Needed 1,200 times a year, this shell holds a robot joint's drive and joins it to the next link at a right angle. Measure from where the joint's axis z crosses the side port's axis x. The drive enters from −z: its Ø87.6 flange bears at z = −38, its body behind is Ø76.37, and eight M3 screws on 82 mm, the first 22.5° from x, reach 5 mm past the flange beside a 2.5 mm dowel at 180°. A lip seal, Ø88 × 4, sits at z = −53.2 to −49.2, in front of a neighbour that turns at z = −54. At the port a Ø82.97 plug enters from x = 61 to 52, with sixteen radial M3 threads at x = 56.3 and a 3 mm pin toward +z. A 3.4 mm cable runs from port to rear past the Ø76 motor. A cover closes the rear, where connectors at z = 49 to 54 must be reached. Peak torque is 107 N m; dust and splashes occur.

Two crossing barrels with a wide hollow inside would be slow to mill, so the housing is A356, gravity die cast round a sand core. The seats and screw holes are machined, and the outside is painted.

From the mouth, an 88 mm bore takes the seal and the drive's flange. It ends at a shoulder 10 mm thick with a 76.4 mm pilot. At peak torque each of the eight screws there carries 107 / (8 × 0.041) = 326 N, in threads 6 mm deep. Behind the shoulder the room opens to 85.6, which leaves 4.8 mm beside the motor for the 3.4 mm cable.

The rear rim slants. On the port's side it must clear the port, whose top is at 46 mm, so it lies at 48.5. Opposite it drops to 31.5 and leaves the connectors open to the hand. The port ends in a collar of 83 mm bore with countersunk screw holes, and a 4 mm radius blends port and barrel.

CAD program (build123d, mm):

```python
"""Large housing."""

import functools
import math
from dataclasses import dataclass
from build123d import *

@dataclass(frozen=True)
class Size:
    """One size of joint. Its z runs from the output toward the cap, and its side port points along +x."""

    name: str
    r: float  # radius at mouth and port
    bulge: float  # radius level with the port's axis
    tip: float  # radius at the top of the cap
    neck: float  # port's axis to the mouth
    top: float  # port's axis to the top of the cap
    port: float  # own axis to the port's seam ring
    seam: tuple  # height of the slanted seam: port side, far side
    edge: float  # rounding of the cap
    dish: float  # diameter of the cap's recess
    cap_circle: float
    cap_angles: tuple
    radials: int  # screws round a coupling
    spin: float  # turn of the motor and its boards against the port
    case: float  # pilot of the drive in the housing
    fixing: tuple  # drive to housing: circle, thread
    seal: float  # bore of the output seal
    roller: tuple  # crossed-roller bearing: outside, screw circle, inner ring
    output: tuple  # flange to inner ring: circle, thread
    frame: int  # catalogue size of the strain-wave gear
    spline: tuple  # circular spline: outside, width, screw circle, screws
    lip: tuple  # the circular spline's pilot: diameter, length
    cup: tuple  # flexspline: outside, length
    boss: tuple  # the flexspline's boss: bore, outside, dowel circle
    cup_screws: tuple  # flexspline to inner ring: circle, thread, screws
    motor: tuple  # stator outside, rotor outside
    stack: tuple  # the stator: length of its iron, height of its end turns
    torque: tuple  # N m: rated and peak at the joint, rated at the motor
    wave: tuple  # the brake's wave washer: thickness, free height, newtons
    slip: float  # N m at the rotor to which the brake's nut is set

    @property
    def plug(self):
        return 2 * self.r - 9

    @property
    def collar(self):
        return 2 * (self.r - RING_T)

    @property
    def mouth(self):
        return 2 * self.r - 4

    @property
    def room(self):
        return 2 * (self.r - HOUSING_WALL)

    @property
    def motor_z(self):
        """Back of the circular spline, from the mouth."""
        return ROLLER_W + self.cup[1]

    @property
    def seat_z(self):
        """Front of the circular spline, from the mouth."""
        return self.motor_z - self.spline[1]

    @property
    def lap_screw_z(self):
        """The radial screws between motor case and gear case, from the mouth."""
        return self.seat_z - self.lip[1] - LAP_SCREW_BACK

    @property
    def lap_z(self):
        """End of the motor case's skirt, from the mouth."""
        return self.lap_screw_z - LAP_SCREW_EDGE

    @property
    def lap(self):
        """The gear case's spigot where those screws enter it."""
        return self.spline[0] + LAP_RELIEF

    @property
    def stator_z(self):
        """Front of the stator's iron, from the back of the circular spline."""
        return COIL_END - sum(self.stack)

    @property
    def shield_z(self):
        """Top of the end shield, from the mouth."""
        return self.motor_z + MOTOR_L

    @property
    def seam_slope(self):
        return math.degrees(math.atan2(self.seam[0] - self.seam[1], 2 * self.r))


LARGE = Size("Large", 46, 47.5, 45, 54, 59, 52, (48.5, 31.5), 7, 62, 76, (0, 120, 240), radials=16, spin=35, case=76.4, fixing=(82, 3), seal=80, roller=(70, 64, 51), output=(42, 4),
             frame=20, spline=(70, 7.5, 62, 16), lip=(54, 3), cup=(51, 29), boss=(16, 32, 27), cup_screws=(24, 5, 8), motor=(70, 44), stack=(17, 4.5), torque=(52, 107, 0.76), wave=(0.5, 2, 85), slip=0.8)
PITCH = {2: 0.4, 2.5: 0.45, 3: 0.5, 4: 0.7, 5: 0.8, 6: 1}
CLEAR = {2: 2.4, 2.5: 2.9, 3: 3.4, 4: 4.5, 5: 5.5, 6: 6.6}
SUNK_HEAD, SUNK_BELOW = 6.72, 0.2  # ISO 10642 M3, and how far it lies under a round face
LEAD_IN = 0.5
BREAK = 0.3
PIN_GRIP = 0.02
DRILL_POINT = 140
RING_W = 9
RING_T = 1.2
RUN_GAP = 0.3
KEY_SLOT = (3.05, 6.2)
RADIAL_Z = -4.7
HOUSING_WALL, CROTCH_R, PLUG_LEDGE = 3.2, 4, 2.5
SHOULDER_Z, SHOULDER_W, FIXING_THREAD = 16, 10, 6  # where the drive is bolted
DOWEL, DOWEL_DEPTH = (2.5, 8), 4.5
DISH_DEPTH = 1.5
ROLLER_W = 13
CASE_SCREWS = 8
LAP_SCREW_BACK = 2.2
LAP_SCREW_EDGE = 4.5
LAP_RELIEF = 0.8
MOTOR_L = 39.5
COIL_END = 31


def polar(r, angle):
    return r * math.cos(math.radians(angle)), r * math.sin(math.radians(angle))


def circle_angles(count, half=False):
    return [(k + 0.5 * half) * 360 / count for k in range(count)]


def on_circle(d, angles):
    return [polar(d / 2, a) for a in angles]


def corners(profile):
    """(radius, z) of a turned profile whose points are (diameter, z) or (diameter, z, chamfer)."""
    points, out = [Vector(p[0] / 2, p[1]) for p in profile], []
    for k, (p, given) in enumerate(zip(points, profile)):
        beside = (points[k - 1], points[(k + 1) % len(points)])
        out += [p + (q - p).normalized() * given[2] for q in beside] if len(given) > 2 else [p]
    return [(round(p.X, 4), round(p.Y, 4)) for p in out]


def half_section(profile):
    return Face(Wire.make_polygon([(r, 0, z) for r, z in corners(profile)]))


def spun(profile):
    return Solid.revolve(half_section(profile), 360, Axis.Z)


def point_length(d):
    return d / 2 / math.tan(math.radians(DRILL_POINT / 2))


def core_depth(d, depth):
    return depth + 2 * PITCH[d]


def tapped(d, depth):
    """A blind thread with its core hole, from z = 0 downward."""
    core, end = d - PITCH[d], core_depth(d, depth)
    return spun([(0, 0.5), (d, 0.5), (d, -depth), (core, -depth), (core, -end), (0, -end - point_length(core))])


def reamed(d, depth):
    """A blind reamed hole with its pilot hole, from z = 0 downward."""
    pilot = round(d - 0.2, 1)
    return spun([(0, 0.5), (d, 0.5), (d, -depth), (pilot, -depth), (pilot, -depth - 0.6), (0, -depth - 0.6 - point_length(pilot))])


def countersunk(depth):
    top = SUNK_HEAD + 2 * SUNK_BELOW
    return spun([(0, 0.5), (top + 1, 0.5), (CLEAR[3], (CLEAR[3] - top) / 2), (CLEAR[3], -depth), (0, -depth)])


def radial(d, z, angle):
    """A place on a cylinder, with its z pointing outward."""
    return Rot(0, 0, angle) * Pos(d / 2, 0, z) * Rot(0, 90, 0)


def below(points, z):
    return [Pos(x, y, z) * Rot(180, 0, 0) for x, y in points]


def coupling_places(s, d):
    """The radial screws of a coupling. Its z = 0 is the collar's end, +z points out of the collar, and the key pin lies on +x."""
    return [radial(d, RADIAL_Z, a) for a in circle_angles(s.radials, half=True)]


def collar_cuts(s):
    """Countersunk holes and the key slot of a collar."""
    slot = Solid.make_box(6, KEY_SLOT[0], KEY_SLOT[1] + 1, Plane((s.plug / 2 - 1, -KEY_SLOT[0] / 2, -KEY_SLOT[1])))
    return [countersunk(4.5).moved(p) for p in coupling_places(s, s.collar)] + [slot]


def collar_profile(s):
    return [(s.plug, -RING_W), (s.collar, -RING_W), (s.collar, 0), (s.plug, 0, LEAD_IN)]


def moved(place, solids):
    return [solid.moved(place) for solid in solids]


def skin_radius(s, z):
    """The barrel is one arc through mouth, bulge and tip."""
    arc = Edge.make_three_point_arc((s.r, -s.neck), (s.bulge, 0), (s.tip, s.top))
    return arc.arc_center.X + math.sqrt(arc.radius**2 - (z - arc.arc_center.Y) ** 2)


def barrel_section(s, z0, z1, wall=0.0, edge=0.0, dish=False):
    with BuildSketch(Plane.XZ) as sketch:
        with BuildLine():
            side = [(skin_radius(s, z) - wall, z) for z in (z0, (z0 + z1) / 2, z1)]
            rim = s.dish / 2 + wall / 3
            lid = [(rim, z1), (rim - 2 * DISH_DEPTH, z1 - DISH_DEPTH), (0, z1 - DISH_DEPTH)] if dish else [(0, z1)]
            ThreePointArc(*side)
            Polyline(side[2], *lid, (0, z0), side[0])
        make_face()
        if edge:
            fillet(sketch.vertices().group_by(Axis.Y)[-1].sort_by(Axis.X)[-1], edge)
    return sketch.sketch


def seam_plane(s, lift=0.0):
    return Plane(Pos(0, 0, sum(s.seam) / 2) * Rot(0, -s.seam_slope, 0) * Pos(0, 0, lift))


def port_place(s):
    """The coupling of a housing's side port."""
    return Location(Plane((s.port + RING_W, 0, 0), x_dir=(0, 0, 1), z_dir=(1, 0, 0)))


@functools.cache
def housing_skin(s, z0, z1, reach):
    """Barrel and side port as one solid."""
    with BuildPart() as skin:
        revolve(barrel_section(s, z0, z1).rotate(Axis.Z, 180), Axis.Z)
        with BuildSketch(Plane.YZ):
            Circle(s.r)
        extrude(amount=reach)
        fillet(skin.edges(Select.NEW), CROTCH_R)
    return skin.part


def housing_room(s, stock=0.0, beyond=0.0):
    """The inside: mouth, the shoulder that carries the drive, the room under the cap and the way through the port. With stock, it is the casting's core."""
    mouth_z, shoulder = RUN_GAP - s.neck - beyond, SHOULDER_Z - s.neck
    back, mouth, pilot = shoulder + SHOULDER_W, s.mouth - 2 * stock, s.case - 2 * stock
    steps = [(mouth, mouth_z), (mouth, shoulder - 2 * stock, 1.5), (pilot, shoulder - stock)] if stock else [(mouth + 2 * LEAD_IN, mouth_z), (mouth, mouth_z + LEAD_IN), (mouth, shoulder), (pilot, shoulder, BREAK)]
    with BuildPart() as room:
        with BuildSketch(Plane.YZ):
            Circle(s.plug / 2 - PLUG_LEDGE)
        extrude(amount=s.port + RING_W + beyond)
        revolve(half_section([(0, -s.neck), (2 * s.r + 1, -s.neck), (2 * s.r + 1, back + 1, 2), (0, back + 6)]), Axis.Z, mode=Mode.SUBTRACT)
        revolve(half_section([(0, mouth_z), *steps, (pilot, back - stock), (s.room, back + (s.room - s.case) / 2), (s.room, s.top + beyond), (0, s.top + beyond)]), Axis.Z)
    return room.part


def fixing_points(s):
    return on_circle(s.fixing[0], circle_angles(CASE_SCREWS, half=True))


def dowel_point(s):
    return polar(s.fixing[0] / 2, 180)


@functools.cache
def make_housing(s):
    shoulder = SHOULDER_Z - s.neck
    with BuildPart() as housing:
        add(housing_skin(s, RUN_GAP - s.neck, s.top, s.port))
        split(bisect_by=seam_plane(s), keep=Keep.BOTTOM)
        add(housing_room(s), mode=Mode.SUBTRACT)
        add(spun(collar_profile(s)).moved(port_place(s)))
        add(moved(port_place(s), collar_cuts(s)), mode=Mode.SUBTRACT)
        with Locations(*below(fixing_points(s), shoulder)):
            add(tapped(s.fixing[1], FIXING_THREAD), mode=Mode.SUBTRACT)
        with Locations(*below([dowel_point(s)], shoulder)):
            add(reamed(DOWEL[0] - PIN_GRIP, DOWEL_DEPTH), mode=Mode.SUBTRACT)
    return housing.part


result = make_housing(LARGE)
```
